This is the middle part of a small servo's three-part case. It carries the motor, sensor and board below and a gear train above. Heights are from the servo's underside, x from the case centre, all axes on the centreline.

- Covers meet it at z 1.8 and 16.2. The upper one is 36 x 15.3 mm outside, 34.2 x 13.5 mm inside, with a screw column in each corner that reaches 1.7 mm inside the screw's axis, and must be located closely.
- Motor: x 8.8, 12 mm round with 10 mm flats, front face at z 16.7, nose 4 x 0.6 mm. Its 2.54 mm pinion ends at z 18.6.
- Potentiometer: x -6.8, 9.6 mm square, 5 mm high, top at z 14.8, bush 3 x 0.8 mm.
- Output journal: x -6.8, 4.2 mm, from z 15.8 up, about 15 N.
- Steel pins, 1.2 mm: one held here at x 1.9 from z 14.1; one hanging at x 9.7 down to z 18.85, to be steadied against under 20 N.
- A 12.04 mm gear drops onto the first pin, down to z 17.75.
- A 12.66 mm gear turns on the hanging pin, its underside at z 18.95. A 3.4 mm hollow in it, up to z 19.8, sits over this part with 0.1 mm of end play.
- Board: 13.2 mm wide, 0.8 mm thick, top at z 6.
- Lead grommet: neck for a 5 x 3.6 mm opening at the lower edge, x negative end.
- Four 1.6 mm screws pass at x ±16.1, y ±5.75.

We need 200,000 a year.

Every axis depends on this part, so one stiff moulding in PA6-GF30 locates them all. A 0.8 mm deck at z 17.5 separates gears from electrics. It stands 1.3 mm proud of the seam as a spigot with 0.02 mm a side, which lines up the upper cover's bearings.

The motor's nose centres in the deck, and cross walls on its flats take the torque. The first pin is pressed into a 1.19 mm hole, 3.55 mm deep including its lead-in.

The hanging pin is only 0.9 mm from the motor's axis, so a bridge spans the pinion. Its roof is at z 18.8, 0.2 mm above the pinion, and its 3.2 mm top holds the pin in a 1.23 mm socket. That top leaves 0.18 mm beside the dropping gear.

The output journal runs in a 4.26 mm bore. Two hooks snap under the potentiometer, and windows in the deck let the mould form their barbs without slides. Stepped ribs stop the board from above and keep the potentiometer from turning.

The part in CadQuery (millimetres):

```python
"""Middle case."""

import math

import cadquery as cq

CASE_L, CASE_W, CORNER_R = 36, 15.3, 1  # at the upper seam
WALL = 0.9
DRAFT = 0.6
FIT, LIP_PLAY, SPIGOT_PLAY = 0.05, 0.1, 0.02  # a side: at seats, round the top cover's screw columns, at the spigot that locates the top cover
LEAD_IN, EDGE_BREAK = 0.3, 0.1
BLEND_R = 0.25
LID_Z, SEAM_Z = 1.8, 16.2
DECK_Z, DECK_T = 17.5, 0.8  # top and thickness of the gear deck
UNDER_DECK_Z = DECK_Z - DECK_T
SLOPE = math.tan(math.radians(DRAFT))
FLARE = (SEAM_Z - LID_Z) * SLOPE
FOOT_L, FOOT_W = CASE_L + 2 * FLARE, CASE_W + 2 * FLARE
SCREW_X, SCREW_Y = 16.1, 5.75
CLEAR_D = 1.8
COLUMN_R = 1.7
SCREWS = [(sx * SCREW_X, sy * SCREW_Y) for sx in (-1, 1) for sy in (-1, 1)]
STAGES = [(0.2, 10, 59), (0.3, 11, 41), (0.3, 11, 41), (0.6, 9, 20)]
CENTRES = [module * (pinion + wheel) / 2 for module, pinion, wheel in STAGES]
OUTPUT_X = -6.8
MIDDLE_X = OUTPUT_X + CENTRES[3]
OUTER_X = MIDDLE_X + CENTRES[2]
MOTOR_X = MIDDLE_X + CENTRES[0]
END_PLAY = 0.1
THRUST_D = 2.8
THRUST_H = 0.15
MIDDLE_PIN_Z = 14.1
PRESS_D, SLIDE_D, SOCKET_R = 1.19, 1.23, 1.5  # on ground core pins, which hold 0.01, and their centres 0.03
BRIDGE_R = 2.8
BRIDGE_ROOM_R = 1.4
BRIDGE_FRONT = 0.3
BRIDGE_TOP_R = 1.6
BRIDGE_SHOULDER_Z, BRIDGE_ROOF_Z, BRIDGE_TOP_Z = 18.65, 18.8, 19.7
HUB_D = 4.2
HUB_Z = 15.8
BEARING_PLAY = 0.06  # on the diameter, at the output journal
MOTOR_D = 12
MOTOR_FLATS = 10
NOSE_D = 4
NOSE_PLAY = 0.02
POCKET_Z, RIB_T = 3.6, 0.8
POT_W = 9.6
POT_H = 5
POT_BUSH_D = 3
POT_TOP_Z = HUB_Z - END_PLAY - WALL
POT_Z = POT_TOP_Z - POT_H
HOOK_T, HOOK_W, HOOK_BARB, HOOK_NOSE, HOOK_PLAY, WINDOW_L = 0.9, 2.6, 0.3, 1.3, 0.2, 1.3
HOOK_X, CATCH_Z = POT_W / 2 + FIT, POT_Z - HOOK_PLAY
HOOK_ROOT_X = HOOK_X + (UNDER_DECK_Z - POT_Z) * SLOPE
BOARD_T = 0.8
BOARD_Z = 5.2
LEDGE_PITCH, LEDGE_Y = 7, 5.8
NOTCH_W, NOTCH_H = 5, 3.6
BASE = (True, True, False)


def level(z, x=0):
    return cq.Workplane("XY", origin=(x, 0, z))


def corners(reach, low, high, slope=0):
    """The four corners of the case, out to that distance inside each screw."""
    height = high - low
    grow = height * slope
    bottom = cq.Sketch().rect(4 * reach, 4 * reach).vertices().fillet(reach)
    top = cq.Sketch().rect(4 * reach + 2 * grow, 4 * reach + 2 * grow).vertices().fillet(reach + grow)
    corner = (
        cq.Workplane("XY", origin=(SCREW_X + reach, SCREW_Y + reach, low))
        .placeSketch(bottom, top.moved(cq.Location(cq.Vector(0, 0, height))))
        .loft()
    )
    return corner.mirror("YZ", (0, 0, 0), union=True).mirror("XZ", (0, 0, 0), union=True)


def core_out(length, width, reach, low, high):
    """A drafted block inside the case, from low to high, that leaves the four corners free."""
    block = level(low).rect(length, width).extrude(high - low, taper=DRAFT)
    return block.cut(corners(reach, low, high, SLOPE))


def rib(x, y, length, width, low):
    """A rib from low up to the deck, drafted to thicken upward."""
    height = UNDER_DECK_Z - low
    grow = 2 * height * SLOPE
    return (
        cq.Workplane("XY", origin=(x, y, low))
        .rect(length, width)
        .workplane(offset=height)
        .rect(length + grow, width + grow)
        .loft()
    )


def flared(x, r, low, high):
    """A drafted round, of radius r at low and wider at high."""
    return cq.Solid.makeCone(r, r + (high - low) * SLOPE, high - low, cq.Vector(x, 0, low), cq.Vector(0, 0, 1))


def lead_in(x, y, z, d, size, up):
    """The cone that chamfers a hole's mouth at height z; up is 1 if the mouth looks up, -1 if it looks down."""
    return cq.Solid.makeCone(d / 2 + size, d / 2 - size / 2, 1.5 * size, cq.Vector(x, y, z), cq.Vector(0, 0, -up))


step_z = SEAM_Z - WALL
spigot_l, spigot_w = CASE_L - 2 * (WALL + SPIGOT_PLAY), CASE_W - 2 * (WALL + SPIGOT_PLAY)
bore, bore_z = HUB_D + BEARING_PLAY, HUB_Z - END_PLAY

room = (
    core_out(FOOT_L - 2 * WALL, FOOT_W - 2 * WALL, COLUMN_R, LID_Z, step_z)
    .union(
        level(step_z)
        .rect(spigot_l - 2 * WALL, spigot_w - 2 * WALL)
        .extrude(UNDER_DECK_Z - step_z)
        .faces(">Z")
        .edges()
        .fillet(BLEND_R)
    )
    .cut(corners(COLUMN_R + WALL, step_z, UNDER_DECK_Z))
    .union(level(step_z, MOTOR_X).circle(MOTOR_D / 2 + FIT).extrude(UNDER_DECK_Z - step_z))
)
# motor pocket: a cross wall at each flat, a rib at each round side
lean = (UNDER_DECK_Z - POCKET_Z) * SLOPE
for side in (-1, 1):
    wall_x = MOTOR_X + side * (MOTOR_FLATS + 2 * (FIT + lean) + RIB_T) / 2
    rib_y = side * (MOTOR_D + 2 * (FIT + lean) + WALL) / 2
    room = room.cut(rib(wall_x, 0, RIB_T, FOOT_W, POCKET_Z)).cut(rib(MOTOR_X, rib_y, RIB_T, WALL, POCKET_Z))
# boss under the middle pin
room = room.cut(flared(MIDDLE_X, SOCKET_R, MIDDLE_PIN_Z - WALL, UNDER_DECK_Z))
# boss round the output gear's lower bearing
room = room.cut(flared(OUTPUT_X, HUB_D / 2 + WALL, POT_TOP_Z, UNDER_DECK_Z))
# stepped ribs: ledges for the board below, guides above that close on the potentiometer and keep it from turning
for z, y in ((BOARD_Z + BOARD_T, LEDGE_Y), (POT_Z, POT_W / 2 + POT_H * SLOPE - FIT)):
    thickness = RIB_T + 2 * (z - BOARD_Z - BOARD_T) * SLOPE
    for sx in (-1, 1):
        for sy in (-1, 1):
            room = room.cut(
                rib(OUTPUT_X + sx * LEDGE_PITCH / 2, sy * (y + FOOT_W / 2) / 2, thickness, FOOT_W / 2 - y, z)
            )
# two hooks that hold the potentiometer up against that boss
hooks = (
    cq.Workplane("XZ", origin=(OUTPUT_X, 0, 0))
    .polyline([
        (HOOK_ROOT_X, UNDER_DECK_Z), (HOOK_X, CATCH_Z), (POT_W / 2 - HOOK_BARB, CATCH_Z),
        (POT_W / 2 - HOOK_BARB, CATCH_Z - LEAD_IN), (HOOK_X + FIT, CATCH_Z - HOOK_NOSE),
        (HOOK_X + HOOK_T - FIT, CATCH_Z - HOOK_NOSE), (HOOK_ROOT_X + HOOK_T, UNDER_DECK_Z),
    ])
    .close()
    .extrude(HOOK_W / 2, both=True)
    .mirror("YZ", (OUTPUT_X, 0, 0), union=True)
)
room = room.cut(hooks)

bridge = (
    level(DECK_Z, OUTER_X)
    .circle(BRIDGE_R)
    .extrude(BRIDGE_SHOULDER_Z - DECK_Z)
    .intersect(
        level(DECK_Z, MOTOR_X - BRIDGE_FRONT)
        .box(3 * BRIDGE_R, 3 * BRIDGE_R, BRIDGE_TOP_Z - DECK_Z, centered=(False, True, False))
    )
    .union(
        level(BRIDGE_SHOULDER_Z, OUTER_X)
        .circle(BRIDGE_TOP_R)
        .extrude(BRIDGE_TOP_Z - BRIDGE_SHOULDER_Z)
        .faces(">Z")
        .edges()
        .chamfer(EDGE_BREAK)
    )
    .cut(level(DECK_Z, MOTOR_X).circle(BRIDGE_ROOM_R).extrude(BRIDGE_ROOF_Z - DECK_Z))
)

case = (
    level(LID_Z)
    .placeSketch(cq.Sketch().rect(FOOT_L, FOOT_W).vertices().fillet(CORNER_R + FLARE))
    .extrude(SEAM_Z - LID_Z, taper=DRAFT)
)
# the gear deck stands proud and locates the top cover
deck = core_out(spigot_l, spigot_w, COLUMN_R + LIP_PLAY, SEAM_Z, DECK_Z).faces(">Z").edges().chamfer(LEAD_IN)
case = case.union(deck).cut(room)
# lower bearing of the output gear, and under its floor the seat of the potentiometer's bush
case = (
    case.cut(flared(OUTPUT_X, bore / 2, bore_z, DECK_Z))
    .cut(lead_in(OUTPUT_X, 0, DECK_Z, bore, LEAD_IN, 1))
    .cut(level(POT_TOP_Z, OUTPUT_X).circle(POT_BUSH_D / 2 + FIT).extrude(WALL))
    .cut(lead_in(OUTPUT_X, 0, POT_TOP_Z, POT_BUSH_D + 2 * FIT, LEAD_IN, -1))
)
# seat of the motor's nose, and the bridge over it
case = (
    case.cut(level(UNDER_DECK_Z, MOTOR_X).circle((NOSE_D + NOSE_PLAY) / 2).extrude(DECK_T))
    .cut(lead_in(MOTOR_X, 0, UNDER_DECK_Z, NOSE_D + NOSE_PLAY, LEAD_IN / 2, -1))
    .union(bridge)
)
# thrust pad under the gear that drops onto the first pin, and the pin sockets
case = case.union(level(DECK_Z, MIDDLE_X).circle(THRUST_D / 2).extrude(THRUST_H))
for x, d, floor, mouth in ((MIDDLE_X, PRESS_D, MIDDLE_PIN_Z, DECK_Z + THRUST_H), (OUTER_X, SLIDE_D, BRIDGE_ROOF_Z, BRIDGE_TOP_Z)):
    case = case.cut(level(floor, x).circle(d / 2).extrude(mouth - floor)).cut(lead_in(x, 0, mouth, d, LEAD_IN, 1))
# windows through which the mould forms the hooks' barbs
for side in (-1, 1):
    window_x = OUTPUT_X + side * (HOOK_ROOT_X - WINDOW_L / 2)
    case = case.cut(level(UNDER_DECK_Z, window_x).box(WINDOW_L, HOOK_W + 2 * LEAD_IN, DECK_T, centered=BASE))
# screw holes, and the notch for the strain relief
case = (
    case.cut(
        level(LID_Z)
        .pushPoints(SCREWS)
        .circle(CLEAR_D / 2 + FLARE - FIT)
        .extrude(SEAM_Z - LID_Z, taper=DRAFT)
    )
    .cut(level(LID_Z, -FOOT_L / 2).box(3 * WALL, NOTCH_W, NOTCH_H, centered=BASE))
)

result = case
```
